- Brings water from a soft hose to a suction nozzle at the front of a pool cleaner's throat.
- Datum: the shoulder from which the nozzle's PVC spigot projects. The spigot is 8.4 mm across and 2.7 mm long.
- The hose is 12 mm outside with an 8 mm bore, and arrives square to the spigot, from the cleaner's left. The hose must stay clear of the shoulder's plane; its tie, 14 mm across, may cross it by 1 mm.
- About 7 l/min at 1 bar.
- The hose is pushed on and tied by hand, from above, after the elbow is in place.
- Permanently under chlorinated water, inside the body.
- One per cleaner, 60,000 a year.

This is a right-angle union with one permanent end and one hose end. PVC suits the first, because it cements to the nozzle's spigot. At 1 bar the water pushes the elbow off with only 5.6 N, against some 70 mm² of cement.

The socket is 3 mm deep, a little more than the spigot's length, so the elbow seats on the shoulder. The body round it is 12.4 mm across.

The outlet's axis lies 6.3 mm from the shoulder. Half the hose is 6 mm, and about 6.2 mm where the barb's ridge stretches it, so it clears that plane by less than 0.1 mm, and the elbow stays short. But a hose only 0.15 mm over 12 mm would cross the plane, and soft hose varies by more than that. So the outlet's axis must move out to 6.8 mm from the shoulder (`ELBOW_Y` = -45), which leaves over 0.5 mm; the body is long enough for it as it is.

The barb is 14 mm long and 8.2 mm across, with a ridge of about 8.7 mm that stretches the hose and stops it sliding back past the tie. Its bore is 5.4 mm or more. At 7 l/min the water runs through it at up to 5 m/s, and the sharp corner takes about 0.15 bar of the 1 bar. That leaves the nozzle most of its pressure, but the bore must not get narrower.

The mould splits along the elbow, and two pins meet at the corner.

The part in build123d (millimetres):

```python
"""Jet elbow.

The origin lies on the throat's axis, level with the spigot. The shoulder is at y = -38.2, the spigot points to -y, and the hose comes from +x.
"""

import math
from build123d import *

DRAFT = 0.6
SLOPE = math.tan(math.radians(DRAFT))
JET_SHOULDER = 38.2
BARB_L = 14
ELBOW_Y, ELBOW_BARB = -44.5, 7
X = Vector(1, 0, 0)
Y = Vector(0, 1, 0)
CUT = Mode.SUBTRACT


def rounded(corners, closed):
    """Lines and tangent arcs through (point, radius) corners."""
    edges, at = [], None if closed else corners[0][0]
    first = None
    for k in range(len(corners)) if closed else range(1, len(corners) - 1):
        point, radius = corners[k]
        back, on = (corners[k - 1][0] - point).normalized(), (corners[(k + 1) % len(corners)][0] - point).normalized()
        half = math.radians(back.get_angle(on)) / 2
        reach = radius / math.tan(half)
        start, end = point + back * reach, point + on * reach
        if at is None:
            first = start
        else:
            edges.append(Edge.make_line(at, start))
        if radius:
            edges.append(Edge.make_three_point_arc(start, point + (back + on).normalized() * (radius / math.sin(half) - radius), end))
        at = end
    return Wire([*edges, Edge.make_line(at, first if closed else corners[-1][0])])


def outline(plane, points):
    """A sketch through (u, v) corners, facing as its plane does; a third number rounds that corner."""
    if sum(a[0] * b[1] - b[0] * a[1] for a, b in zip(points, [*points[1:], points[0]])) < 0:
        points = points[::-1]
    return Face(rounded([(plane.from_local_coords((p[0], p[1], 0)), p[2] if len(p) > 2 else 0) for p in points], True))


def facing(origin, way, x_dir=None):
    return Plane(origin, x_dir=x_dir, z_dir=way)


def turned(points, plane=Plane.XY):
    """A section (radius, height), revolved about the plane's normal."""
    return Solid.revolve(outline(Plane(plane.origin, plane.x_dir, -plane.y_dir), points), 360, Axis(plane.origin, plane.z_dir))


def rod(start, end, r0, r1=None):
    start, end = Vector(start), Vector(end)
    return turned([(0, 0), (r0, 0), (r1 or r0, (end - start).length), (0, (end - start).length)], facing(start, end - start))


def barb(plane, r=4.1, length=BARB_L):
    """A hose barb that grows out of the plane."""
    return turned([(0, -1), (r + 0.15, -1), (r, length - 5), (r + 0.24, length - 5), (r - 0.3, length), (0, length)], plane)


def barb_bore(plane, depth, r=2.9, length=BARB_L):
    return turned([(0, -depth), (r - (length + depth) * SLOPE, -depth), (r, length + 0.5), (0, length + 0.5)], plane)


def one(part):
    (solid,) = part.part.solids()
    return solid


JET_SPIGOT_R = 4.2
ELBOW_OUT = facing((ELBOW_BARB, ELBOW_Y, 0), X)


def elbow_cores():
    return (turned([(0, -0.5), (JET_SPIGOT_R + 0.05, -0.5), (JET_SPIGOT_R + 0.02, 3), (3.3, 3), (3.2, 11), (0, 11)], facing((0, -JET_SHOULDER, 0), -Y)), barb_bore(ELBOW_OUT, ELBOW_BARB))


with BuildPart() as elbow:
    add(turned([(0, 0), (6.2, 0), (6.2, 13.3, 3), (0, 13.3)], facing((0, -JET_SHOULDER, 0), -Y)))
    add([rod((0, ELBOW_Y, 0), ELBOW_OUT.origin, 5), barb(ELBOW_OUT)])
    add(list(elbow_cores()), mode=CUT)

result = one(elbow)
```
